- Carries a hand crank out from a worm reducer to where a hand can turn it. All distances are from the reducer's boss.
- The reducer's input is a 14 mm stub that ends at 30, with a flat 6 mm from its axis.
- A plastic steady, 20 wide, is centred at 66 and will be bored to suit, up to 34 mm.
- The machine's stand reaches to 88. The crank must swing well past it, with its hub at 180 or more.
- Crank: bore 14, 25 deep, with an M6 set screw 12 from its mouth. Its grip is centred 66 beyond the hub's start, at radius 100.
- Up to 44 N at the grip, about 126 turns a job, and it must come off for service.
- 60 a year, in a dusty shop.

One end must fit over a 14 mm stub and the other must be one. I turn both on bright C45 bar, 28 mm in diameter. The bar is that thick because the socket's wall is then 7 mm, enough thread for an M6 set screw on the stub's flat. Its plain surface also runs in the steady as it comes.

The body is 200 mm long, which puts the crank's hub 204 mm from the boss, with room for knuckles beside the stand. The socket is 30 deep for the 26 mm of stub inside it, so it never bottoms.

The outer stub is 13.96 across and 24 long, with a milled flat for the crank's screw. It is the weakest section: 44 × 66 = 2.9 N m of bending and 44 × 100 = 4.4 N m of torque together give about 18 MPa at its root, so even a hard shove does no harm. Blackening is protection enough.

The part in FreeCAD (millimetres):

```python
"""Crank shaft. z = 0 is the socket's mouth, 4 mm out from the reducer's boss; z runs out to the crank."""

import FreeCAD as App
import Part
from FreeCAD import Vector

X = Vector(1, 0, 0)
Z = Vector(0, 0, 1)

SLIP = 0.04
CRANK_D, CRANK_L, CRANK_STUB, CRANK_BORE, CRANK_NECK, CRANK_FLAT, CRANK_SET = 28, 200, 24, 30, 4, 6, 12
CRANK_SHAFT = [(0, CRANK_BORE), (14, CRANK_BORE), (14, 0, 0.5), (CRANK_D, 0, 1), (CRANK_D, CRANK_L, 1), (14 - SLIP, CRANK_L),
               (14 - SLIP, CRANK_L + CRANK_STUB, 1), (0, CRANK_L + CRANK_STUB)]


def corners_of(shape):
    """Points round a turned section that is given as (diameter, z) or (diameter, z, chamfer)."""
    points, out = [Vector(row[0] / 2, 0, row[1]) for row in shape], []
    for k, (p, row) in enumerate(zip(points, shape)):
        beside = (points[k - 1], points[(k + 1) % len(points)])
        out += [p + (q - p).normalize() * row[2] for q in beside] if len(row) > 2 else [p]
    return out


def turned(shape):
    points = corners_of(shape)
    section = Part.Face(Part.makePolygon(points + points[:1]))
    return section.revolve(Vector(0, 0, 0), Z, 360)


part = turned(CRANK_SHAFT)
flat = Part.makeBox(8 - CRANK_FLAT, 14, CRANK_STUB - CRANK_NECK, Vector(CRANK_FLAT, -7, CRANK_L + CRANK_NECK))
part = part.cut(flat)
set_hole = Part.makeCylinder(6 / 2, CRANK_D / 2 + 1, Z * CRANK_SET, X)
part = part.cut(set_hole)

result = part.removeSplitter()
Part.show(result)
```
